Hose fittings have to be screwed into the side of a clear acrylic tube whose wall, 3.2 mm, is too thin for their thread. This part goes between.

- Datum: a flat seat, 18.5 mm across, sunk 1.6 mm into the tube's outside. A 12.1 mm hole goes on through the wall.
- Fitting: G1/8 parallel thread, 6 mm long, tightened to 1 N m. It seals with an O-ring in a 13.3 mm recess under its hexagon, on a flat face.
- In half of the places, a polyurethane hose of 8 mm has to be held on the tube's inner side, by push fit. It leads down to the floor.
- The tube's bore is 50.8 mm. The hose needs to bend at 30 mm radius inside it.
- Water or air at up to 0.033 MPa.
- Eight a year.

It has to become one with an acrylic tube, so I turn it from acrylic rod and cement it in. One shape serves all the places.

The thread goes into a head outside the wall, where there is length for it: 18.4 mm across and 9 mm long, tapped 7.5 mm deep for the fitting's 6 mm. The head's outer face is the O-ring's seat. Its inner face sits on the tube's flat, and that ring of cement takes the tightening torque: 1 N m on a ring from 12.1 to 18.4 mm is 1 MPa.

A 12 mm spigot, 7 mm long, fills the hole and ends 5.4 mm inside the bore. Its own bore is 7.8 mm, so it grips the 8 mm hose over those 7 mm and still leaves room for the bend. A 0.4 mm lead-in helps it into the hole.

The model, in build123d:

```python
"""Column bush. z = 0 is the fitting's seat. In a water port, the far end of its bore grips the dip tube."""

from build123d import *

LEAD_IN = 0.4
EDGE = 0.5
PORT_D = 9.73
PORT_DRILL = 8.8
PORT_TAP_L = 7.5
COLUMN_BUSH_D, COLUMN_BUSH_L, COLUMN_BUSH_RIM, COLUMN_BUSH_HEAD, COLUMN_BUSH_BORE = 12, 16, 18.4, 9, 7.8
DOWN = (Align.CENTER, Align.CENTER, Align.MAX)


def outline(*points):
    """A closed outline of (radius, z) points, to revolve about z."""
    return Face(Wire.make_polygon([(r, 0, z) for r, z in points]))


r, rim, bore = COLUMN_BUSH_D / 2, COLUMN_BUSH_RIM / 2, COLUMN_BUSH_BORE / 2
with BuildPart() as part:
    revolve(outline((bore, 0), (rim - EDGE, 0), (rim, -EDGE), (rim, -COLUMN_BUSH_HEAD), (r, -COLUMN_BUSH_HEAD), (r, LEAD_IN - COLUMN_BUSH_L), (r - LEAD_IN, -COLUMN_BUSH_L), (bore, -COLUMN_BUSH_L)))
    Cylinder(PORT_DRILL / 2, COLUMN_BUSH_HEAD, align=DOWN, mode=Mode.SUBTRACT)
    Cylinder(PORT_D / 2, PORT_TAP_L, align=DOWN, mode=Mode.SUBTRACT)

result = part.part
```
